An operator lays a 300 mm wafer by hand into the chuck of a spin coater, and may be 3 mm off centre; six guides on the chuck's rim must steer it into its pocket. The pocket is 300.8 mm wide, and the wafer comes to rest below the rim's top face. The guides stand evenly spaced on a 308.8 mm circle, each in a hole 5 mm wide and 11 mm deep in the polypropylene rim. A scrubbing brush swings across 18 mm above the rim. The chuck turns at up to 3300 rpm, and everything on it is wetted by TMAH developer and 60 °C water. The guides may neither scratch the wafer's edge nor shed particles. 120 pieces a year.

The wafer's edge slides down these guides, so they are turned from PEEK: softer than silicon, hard-wearing, and unharmed by developer or hot water.

Each stands 11 mm above the rim, 7 mm under the passing brush. The lowest 3.5 mm is an upright cylinder 8 mm across. On the 308.8 mm circle its inner side lies exactly at the pocket's 300.8 mm, so the wafer is centred before it drops in. Above that a cone narrows to 1.2 mm. It adds 3.4 mm of catch to the pocket's 0.4 mm of play, so a wafer 3.8 mm off centre still finds its way.

The shank is 5.08 mm in a 5 mm hole and holds by its press fit, with no screw to trap liquid. It is 10 mm long, which leaves 1 mm under it, so the shoulder seats on the rim. At 3300 rpm the 0.42 g above the rim pulls outward with 0.00042 × 0.154 × 346² = 8 N, little for a 5 mm shank.

The part in CadQuery (millimetres):

```python
"""Wafer guide. Its cone has centred the wafer before that drops into its pocket; z = 0 is the rim's top face."""

import cadquery as cq

GUIDE = (8, 3.5, 11)
GUIDE_SHANK = (5, 10)

(diameter, upright, top), shank, foot = GUIDE, GUIDE_SHANK[0] / 2 + 0.04, -GUIDE_SHANK[1]
by = 0.5

# A half section (radius, height) turned about z, with a chamfer at the foot of the shank
result = (
    cq.Workplane("XZ")
    .polyline(
        [
            (0, foot),
            (shank - by, foot),
            (shank, foot + by),
            (shank, 0),
            (diameter / 2, 0),
            (diameter / 2, upright),
            (0.6, top),
            (0, top),
        ]
    )
    .close()
    .revolve(360, (0, 0, 0), (0, 1, 0))
)
```
